Stacked to 50 mm, one hundred of these sheets make the core under a servo motor's magnets.
- Shaft: seat 48 h6, with a keyway 9.98 mm wide and 3 mm deep. Every sheet must be tight on the seat.
- Magnets: two rows of ten, inner radius 43 mm, with 1.6 mm between neighbours. They are bonded on and need something to locate them sideways.
- The front row stands 3 degrees round from the rear row, evenly about the keyway. One sheet should serve both.
- Torque: 28.65 N m, reversing, shared by all the sheets.
- Low inertia is wanted, since the axis starts and stops often.
- Needed: 600,000 a year.

One sheet can serve both rows if its poles stand 1.5 degrees off the keyway's centre line. Turned over, it puts them 1.5 degrees off on the other side, and the rows are 3 degrees apart.

The sheet is M400-50A, 0.5 mm thick. A compound die cuts bore, holes and outline in one stroke, so they are concentric. The bore is 47.93 mm ±0.04, which keeps at least 0.01 mm of press on the smallest shaft. A tongue 9.9 mm wide and 2.5 mm high sets the angle and backs up the fit.

The core is 86 mm across. Ten ribs, 1.4 mm wide and 0.8 mm high, stand in the 1.6 mm gaps and locate the magnets.

Ten 11 mm holes cut the weight by about a quarter: 950 of 4,000 mm². Each lies under the middle of a pole, where the flux parts to both sides, and leaves 4.5 mm of iron under the magnet.

The model, in FreeCAD:

```python
"""Rotor lamination. Its poles stand half the stagger off the tongue, so the rear half of the stack is the same sheet turned over."""

import math
import FreeCAD as App
import Part
from FreeCAD import Vector

SHEET = 0.5
POLES, STAGGER = 10, 3
CORE_D, CORE_SEAT, CORE_PRESS = 86, 48, 0.07
CORE_HOLE, CORE_HOLE_R = 11, 33  # under each pole, against inertia
TONGUE_W = 9.9
TONGUE_H = 2.5
MAGNET_GAP = 1.6
SPACER_H = 0.8  # ribs on the core between the magnets
ROW_ANGLES = (90 - STAGGER / 2, 90 + STAGGER / 2)


def turn(point, angle):
    c, s = math.cos(math.radians(angle)), math.sin(math.radians(angle))
    return point[0] * c - point[1] * s, point[0] * s + point[1] * c


def circle_of(radius, count, first=0):
    return [turn((radius, 0), first + 360 * k / count) for k in range(count)]


def line(a, b):
    return Part.makeLine(Vector(*a, 0), Vector(*b, 0))


def arc(a, b, c):
    return Part.Arc(Vector(*a, 0), Vector(*b, 0), Vector(*c, 0)).toShape()


SPACER_W = MAGNET_GAP - 0.2
CORE_HOLES = circle_of(CORE_HOLE_R, POLES, ROW_ANGLES[1])

# Outline: three sides of each rib, then the core's arc to the next rib
core_r = CORE_D / 2
half = SPACER_W / 2
root = math.sqrt(core_r**2 - half**2)
top = core_r + SPACER_H
step = 360 / POLES
outline = []
for k in range(POLES):
    angle = ROW_ANGLES[1] + 180 / POLES + k * step
    a, b, c, d = [turn(p, angle) for p in ((root, -half), (top, -half), (top, half), (root, half))]
    outline += [line(a, b), line(b, c), line(c, d)]
    outline.append(arc(d, turn((core_r, 0), angle + step / 2), turn((root, -half), angle + step)))
sheet = Part.Face(Part.Wire(outline)).extrude(Vector(0, 0, SHEET))

# Bore, with the tongue standing into it
bore_r = (CORE_SEAT - CORE_PRESS) / 2
x = TONGUE_W / 2
side_y = math.sqrt(bore_r**2 - x**2)
tip_y = CORE_SEAT / 2 - TONGUE_H
r = 0.4
m = r * (1 - math.sqrt(0.5))
bore = Part.Wire([
    arc((-x, side_y), (0, -bore_r), (x, side_y)),
    line((x, side_y), (x, tip_y + r)),
    arc((x, tip_y + r), (x - m, tip_y + m), (x - r, tip_y)),
    line((x - r, tip_y), (-x + r, tip_y)),
    arc((-x + r, tip_y), (-x + m, tip_y + m), (-x, tip_y + r)),
    line((-x, tip_y + r), (-x, side_y)),
])
sheet = sheet.cut(Part.Face(bore).extrude(Vector(0, 0, SHEET)))

for p in CORE_HOLES:
    sheet = sheet.cut(Part.makeCylinder(CORE_HOLE / 2, SHEET + 2, Vector(*p, -1)))

result = sheet
Part.show(result)
```
